Each arm tip of a quadcopter needs one piece that shields the arm's end and the motor in a crash and serves as a landing foot. Take the motor's axis at the arm's underside as datum, u outward along the arm. The arm is 5.5 mm thick and 19.2 mm wide, and narrows to 10.4 mm at its end, u = 15.8. The motor above has a spinning bell of 13.95 mm radius, whose lower edge is 11.1 mm over the datum. The motor's base stands on the arm and overhangs its sides, to 10.8 mm from the axis and 0.6 mm above the arm's top. Two M3 screws at u = 5.66, 5.66 mm each side, come from below, hold the guard and also clamp the motor, so they must stay tight; their heads are 5.7 mm across. The ground lies 6.5 mm below the arm. The aircraft weighs 8 N loaded, 2 N a foot, and lands on grass and hard ground. That makes 8,000 a year.

Crash and landing both call for something that gives and springs back: TPU, injection moulded at 8,000 a year, with 1 degree of draft on the walls.

The nose reaches u = 21.8, about 6 mm beyond the arm's end and 7.8 mm beyond the bell, so the guard meets an obstacle ahead before either of them. Square from the side it does not: its rims reach 11.3 mm from the axis, and the bell stands 2.65 mm outside them and takes the blow. That misses the need to shield the motor: both rims must widen to 16 mm from the axis, 2 mm beyond the bell, to meet a wall or the ground first, and a crash test must show whether 2 mm of give is enough. The nose rises 1.1 mm over the arm's top, while the side rims stop 0.2 mm below it. The pocket has 0.1 mm play round the tip.

Soft plastic under a screw head would creep and let the motor loosen. The screws therefore tighten on metal sleeves 2 mm long and 4.5 mm across, pressed into 4.4 mm holes; the floor of 2.2 mm is squeezed by the heads. Open recesses leave the heads 2.85 mm above the ground.

The foot goes down the full 6.5 mm and is cored 4 mm deep from above. A tongue 4.6 mm wide runs back under the motor shaft's end as a skid.

CAD program (build123d, mm):

```python
"""Arm guard. Bumper and foot round the arm's tip; z = 0 is the arm's underside."""

import math
from build123d import *

ARM_Z = 6.5
MOTOR_HOLES = 16  # four M3 across the diagonals
ARM_TIP = [(15.8, 5.2, 1.5), (8, 9.6, 3), (2, 9.6, 2), (-0.7, 7.9, 1.6), (-3.2, 9.6, 2), (-7.8, 9.6, 2), (-11.5, 6.3, 4)]
GUARD = [(21.8, 4, 2), (8.8, 11.3, 4), (1.2, 11.3, 2), (-0.4, 9, 1)]
GUARD_EDGE, GUARD_H, GUARD_RIM_H, GUARD_NOSE_X, GUARD_CHAMFER, GUARD_PLAY = 0.6, 6.6, 5.3, 13.6, 0.5, 0.1
GUARD_RECESS = [(9.2, 2.6, 1.5), (9.2, 13), (-2, 13), (-2, 2.6)]  # round a screw's head
LIMITER_D, LIMITER_L, LIMITER_GRIP = 4.5, 2, 0.1  # metal sleeves on which the guard's screws tighten
GUARD_FLOOR = LIMITER_L + 0.2  # squeezed by the screws' heads
FOOT_SOLE = [(16, 1.6, 0.6), (12.6, 3.5, 1), (11, 3.5, 0.6), (10.4, 2.7, 0.3)]
FOOT_X, FOOT_HOLLOW = 12.6, (1.5, 3, 4)  # cores the foot
TONGUE_FROM, TONGUE_W, TONGUE_END = -3.5, 4.6, 5.5
DRAFT = 1
DOWN = (Align.CENTER, Align.CENTER, Align.MAX)


def both(half):
    """The corners of a symmetric outline, from those at +y."""
    return [*half, *[(x, -y, *r) for x, y, *r in half[::-1] if y]]


def flipped(corners):
    return [(x, -y, *r) for x, y, *r in corners[::-1]]


def pairs(*places):
    return [(x, side * y) for x, y in places for side in (-1, 1)]


def square(size, x=0):
    return pairs((x - size / 2, size / 2), (x + size / 2, size / 2))


def outline(corners):
    """A face inside corners (x, y) or (x, y, radius)."""
    spots, edges, ends = [Vector(c[0], c[1]) for c in corners], [], []
    for k, (spot, corner) in enumerate(zip(spots, corners)):
        back, on = (spots[k - 1] - spot).normalized(), (spots[(k + 1) % len(spots)] - spot).normalized()
        half, radius = math.radians(back.get_angle(on)) / 2, corner[2] if len(corner) > 2 else 0
        ends.append((spot + back * radius / math.tan(half), spot + (back + on).normalized() * radius * (1 / math.sin(half) - 1), spot + on * radius / math.tan(half)))
    for k, (start, middle, end) in enumerate(ends):
        assert (start - ends[k - 1][2]).dot(spots[k] - spots[k - 1]) > 0, f"the radius at {corners[k]} is too large"
        edges.append(Edge.make_line(ends[k - 1][2], start))
        if (end - start).length > 1e-6:
            edges.append(Edge.make_three_point_arc(start, middle, end))
    face = Face(Wire(edges))
    return face if face.normal_at().Z > 0 else -face


MOTOR_SCREWS = square(MOTOR_HOLES / math.sqrt(2))

tip = [(u + GUARD_PLAY * (k == 0), v + GUARD_PLAY, r) for k, (u, v, r) in enumerate(ARM_TIP[:3])]
pocket = [*tip, (ARM_TIP[3][0] - 0.4, ARM_TIP[3][1] + GUARD_PLAY, 0), (-5, ARM_TIP[3][1], 0)]
plan = outline(both(GUARD))
with BuildPart() as nose:
    extrude(plan, GUARD_H, taper=DRAFT)
    chamfer(nose.faces().sort_by(Axis.Z)[-1].edges(), GUARD_CHAMFER)
    split(bisect_by=Plane((GUARD_NOSE_X, 0, GUARD_RIM_H), z_dir=(1, 0, -1)))  # ramps up from the rims
with BuildPart() as guard:
    extrude(plan, GUARD_RIM_H, taper=DRAFT)
    chamfer(guard.faces().sort_by(Axis.Z)[-1].edges(), GUARD_CHAMFER)
    add(nose.part)
    extrude(outline(both(pocket)), GUARD_H + 1, taper=-DRAFT, mode=Mode.SUBTRACT)
    extrude(plan, GUARD_EDGE, dir=(0, 0, -1))
    loft([Pos(0, 0, -GUARD_EDGE) * plan, Pos(0, 0, -ARM_Z) * outline(both(FOOT_SOLE))])
    with BuildSketch(Plane.XY.offset(-GUARD_FLOOR)):
        add([outline(GUARD_RECESS), outline(flipped(GUARD_RECESS))])
    extrude(amount=-ARM_Z, taper=-3 * DRAFT, mode=Mode.SUBTRACT)
    with BuildSketch(Plane.XZ):
        add(outline([(TONGUE_FROM, 0), (TONGUE_FROM, -LIMITER_L), (TONGUE_END, -ARM_Z / 2), (TONGUE_END, 0)]))
    extrude(amount=TONGUE_W / 2, both=True)  # skid under the shaft's end
    with Locations((FOOT_X, 0)):
        Cone(*FOOT_HOLLOW, align=DOWN, mode=Mode.SUBTRACT)
    with Locations(*MOTOR_SCREWS[2:]):
        Cylinder((LIMITER_D - LIMITER_GRIP) / 2, GUARD_FLOOR, align=DOWN, mode=Mode.SUBTRACT)

result = guard.part
```
